- Holds the left end of a chiller's condenser and helps to carry the deck above, with its full water tank. Allow 200 N.
- Datum: cabinet's front left floor corner; x right, y back, z up, in mm.
- The fins lie to the right of x 85. Sixteen copper tubes pass through: eight at y 105, z 106.5 to 316.5, and eight at y 79, z 91.5 to 301.5, each 30 apart. They slide in at 9.52 and are expanded to 9.75. Their bends start at x 81.
- Base: top z 72, M4 screws from below at x 73, y 105/145.
- Deck: underside z 336, M4 from above at x 73, y 115/145.
- Fan plate: front face y 160, M4 from behind at x 73, z 109/299.
- The front column has a cheek at x 84–85 that ends at y 59.5. Warm air on the left must not pass it to the intake.
- 400 a year.

Tubes, base, deck and fan plate all meet here, so I fold one plate with a flange on each of its four sides. It is 1.2 mm galvanised steel, punched and folded.

The tube holes are 9.7. A tube passes with 0.18 mm of play, and expanding it to 9.75 locks it in the plate, so the core needs no other fixing. The plate's web ends at x 83.8, short of the tubes' bends.

All flanges are 20 wide and turn left, away from the fins. Top, bottom and rear ones have tapped collars, since the screws come from outside and a nut behind the flange would be hard to hold among the tube bends. The front flange stands at y 60, just behind the column's cheek, and closes the way for warm air to the intake.

The deck's load is small for this section. Even across a tube hole, 200 / ((100 − 9.7) × 1.2) = 1.8 MPa, and the front and rear flanges keep the web from buckling. Reliefs of 3 mm separate the folds at the corners.

The part in OpenSCAD (millimetres):

```openscad
// Left end plate.

$fn = 96;
eps = 0.01;

T = 1.2;  // sheet, bent at an inside radius of one thickness
RELIEF = 2.5 * T;
FLANGE = 20;
INSET = 12;
FLOOR = 72;
DECK = 336;
COLLAR_D = 4;
COLLAR_H = 1.3;
CORE_X = 215;
CORE_L = 260;
CORE_Z = (FLOOR + DECK) / 2;
CORE_FRONT = 60;
CORE_BACK = 160;
FIN_Y = 92;
FIN_HOLE = 9.7;
TUBE_PITCH = 30;
TUBES = [for (i = [0:15]) [(i % 2 == 0 ? 1 : -1) * TUBE_PITCH * cos(30) / 2, (7.5 - i) * TUBE_PITCH / 2]];

x = CORE_X - CORE_L / 2;  // outer face of the web
screw_x = x - INSET;

// A bent strip: a web at x with a flange at low and at high.
module folded(low, high, length) {
    linear_extrude(length)
        intersection() {
            translate([x - FLANGE, low - 1]) square([FLANGE + 1, high - low + 2]);
            difference() {
                offset(r = 2 * T) bend_centres(low, high);
                offset(r = T) bend_centres(low, high);
            }
        }
}

module bend_centres(low, high) {
    translate([x - 2 * FLANGE, low + 2 * T])
        square([2 * FLANGE - 2 * T, high - low - 4 * T]);
}

// The screws' places on the flanges, with z pointing out of the plate.
module seats() {
    // core top
    for (y = [115, 145])
        translate([screw_x, y, DECK]) children();
    // shroud
    for (z = [-95, 95])
        translate([screw_x, CORE_BACK, CORE_Z + z]) rotate([-90, 0, 0]) children();
    // core foot
    for (y = [105, 145])
        translate([screw_x, y, FLOOR]) rotate([180, 0, 0]) children();
}

module collar() {
    translate([0, 0, -T - COLLAR_H])
        cylinder(d = COLLAR_D + T, h = COLLAR_H + T / 2);
}

module collar_hole() {
    translate([0, 0, -T - COLLAR_H - eps])
        cylinder(d = COLLAR_D, h = T + COLLAR_H + 2 * eps);
}

difference() {
    union() {
        translate([0, 0, FLOOR + RELIEF])
            folded(CORE_FRONT, CORE_BACK, DECK - FLOOR - 2 * RELIEF);
        translate([0, CORE_BACK - RELIEF, 0])
            rotate([90, 0, 0])
                folded(FLOOR, DECK, CORE_BACK - CORE_FRONT - 2 * RELIEF);
        seats() collar();
    }
    seats() collar_hole();
    for (tube = TUBES)
        translate([x - T - eps, FIN_Y + tube[0], CORE_Z + tube[1]])
            rotate([0, 90, 0])
                cylinder(d = FIN_HOLE, h = T + 2 * eps);
}
```
